Design the wearing liquid nozzle of a spray gun: it forms the seat that a needle shuts, and hands the liquid to a removable head.

Datum: the front face of the sleeve that holds it; positions run forward.
- Sleeve: M9 × 1, 12 mm deep, with a 90 degree countersink 10 mm across at the face.
- Needle when shut: a 60 degree cone reaching 1.5 mm diameter at 5.4 mm and growing to 2.5 mm behind; a slim point runs on to 8.5 mm. The stem behind is 2.5 to 3 mm thick.
- Needle load: up to 72 N. Orifice: 1.5 mm.
- Head: a 7.0 mm socket from 5.5 to 10 mm, pulled off forward; its depth may vary a little.
- A second nozzle stands 16 mm away. Both lie in a round chamber of 31 mm, centred between them, which narrows to 27 mm at 4.7 mm.
- Changed with a 13 mm spanner.
- 8 bar, 80 °C, solvents and amines; 800 a year.

Turned from 13 mm hexagon bar in 303 stainless, the nozzle needs no milling. Full hexagon corners would reach 8 + 7.5 = 15.5 mm from the chamber's centre and touch its wall, so they are turned down to 14 mm.

Behind the hexagon a short 90 degree cone beds on the sleeve's countersink, metal to metal. A 4.5 mm bore leads the liquid round the needle.

The seat is countersunk last, at the needle's own 60 degrees. The two cones touch between 1.5 and 2.5 mm diameter: 72 N on 3.1 mm² is 23 MPa.

The spout is 6.8 mm across and carries an O-ring, 4.5 × 1.5 mm, in a groove. The ring seals on the socket's wall with 20 % squeeze, so the exact depth of the head does not matter. The groove lies ahead of the seat, where the bore is only 1.5 mm, and so leaves a wall of 1.55 mm.

The part in CadQuery (millimetres):

```python
"""Nozzle."""

from math import ceil, cos, radians, tan
import cadquery as cq

M9 = (9, 1)  # diameter and pitch
POINT = 140  # of the drills
THROUGH = 0.5  # how far a drill runs past a through hole
BREAK = 0.3  # chamfer on small turned edges
PLAY = 0.1


def relief(thread):
    """Diameter and width of the groove that a male thread runs out into."""
    d, pitch = thread
    return round(d - 1.3 * pitch, 1), ceil(round(15 * pitch, 1)) / 10


def stud(thread, tip, shoulder):
    """Outline (diameter, z) of a male thread with its chamfer and relief, in the order of rising z."""
    d, _ = thread
    (root, width), way = relief(thread), 1 if shoulder > tip else -1
    end = shoulder - way * width
    return [(root, tip), (d, tip + way * (d - root) / 2), (d, end), (root, end), (root, shoulder)][::way]


def hexagon(flats, z0, z1, corners=None):
    """Outline of a hexagon whose corners are chamfered at 30 degrees."""
    face, corners = flats - 0.2, corners or flats / cos(radians(30))
    rise = (corners - face) / 2 * tan(radians(30))
    return [(face, z0), (corners, z0 + rise), (corners, z1 - rise), (face, z1)]


def barrel(d, z0, z1, low=BREAK, high=BREAK):
    """Outline of a round with a chamfer at each end."""
    return list(dict.fromkeys([(d - 2 * low, z0), (d, z0 + low), (d, z1 - high), (d - 2 * high, z1)]))


def turn(outline):
    points = [(0, outline[0][1]), *((d / 2, z) for d, z in outline), (0, outline[-1][1])]
    return cq.Workplane("XZ").polyline(points).close().revolve(360, (0, 0), (0, 1))


BOSS_FACE = -14.5  # the sleeve's front face, z = 0 of the nozzle; this and the needle's tip are places along the gun, where forward is negative
NEEDLE_TIP = -23
SLEEVE_CONE_D = 10  # the 90 degree seat on which the nozzle seals
ORIFICE = 1.5
TIP_L = 3
SEAT_ANGLE = 60


def seat_cone(d):
    """How far behind the tip the seat's cone has this diameter."""
    return TIP_L + (d - ORIFICE + PLAY) / 2 / tan(radians(SEAT_ANGLE / 2))


NOZZLE_AF, NOZZLE_STUD, NOZZLE_CONE, NOZZLE_HEX, NOZZLE_TIP = 13, 9.5, (-0.3, 0.5), 4, 9.5
NOZZLE_BORE_D, SEAT_MOUTH = 4.5, 3.5  # the seat is countersunk last, to the needle's own cone
SOCKET_D, SPOUT_GROOVE_D, SPOUT_GROOVE = 7, 4.6, (6.8, 8.8)  # the head seal, an O-ring 4.5 x 1.5, stays on the spout and seals in the head's socket at any depth
SPOUT_D = SOCKET_D - 2 * PLAY
NOZZLE = [*stud(M9, -NOZZLE_STUD, NOZZLE_CONE[0]), *((SLEEVE_CONE_D + 2 * z, z) for z in NOZZLE_CONE), *hexagon(NOZZLE_AF, NOZZLE_CONE[1], NOZZLE_HEX, corners=14),
          *barrel(SPOUT_D, NOZZLE_HEX, SPOUT_GROOVE[0], 0, 0), *barrel(SPOUT_GROOVE_D, *SPOUT_GROOVE, 0, 0), *barrel(SPOUT_D, SPOUT_GROOVE[1], NOZZLE_TIP, 0, 0.2)]
SEAT_DEPTH = NOZZLE_STUD + BOSS_FACE - NEEDLE_TIP - seat_cone(SEAT_MOUTH)
SEAT_Z = SEAT_DEPTH - NOZZLE_STUD
NOZZLE_BORE = [(NOZZLE_BORE_D, -NOZZLE_STUD - THROUGH),
               (NOZZLE_BORE_D, SEAT_Z - (NOZZLE_BORE_D - SEAT_MOUTH) / 2 / tan(radians(POINT / 2))),
               (SEAT_MOUTH, SEAT_Z),
               (ORIFICE, SEAT_Z + (SEAT_MOUTH - ORIFICE) / 2 / tan(radians(SEAT_ANGLE / 2))),
               (ORIFICE, NOZZLE_TIP + THROUGH)]

hex_bar = cq.Workplane("XY").polygon(6, NOZZLE_AF / cos(radians(30))).extrude(50, both=True)
nozzle = turn(NOZZLE).intersect(hex_bar).cut(turn(NOZZLE_BORE))

result = nozzle
```
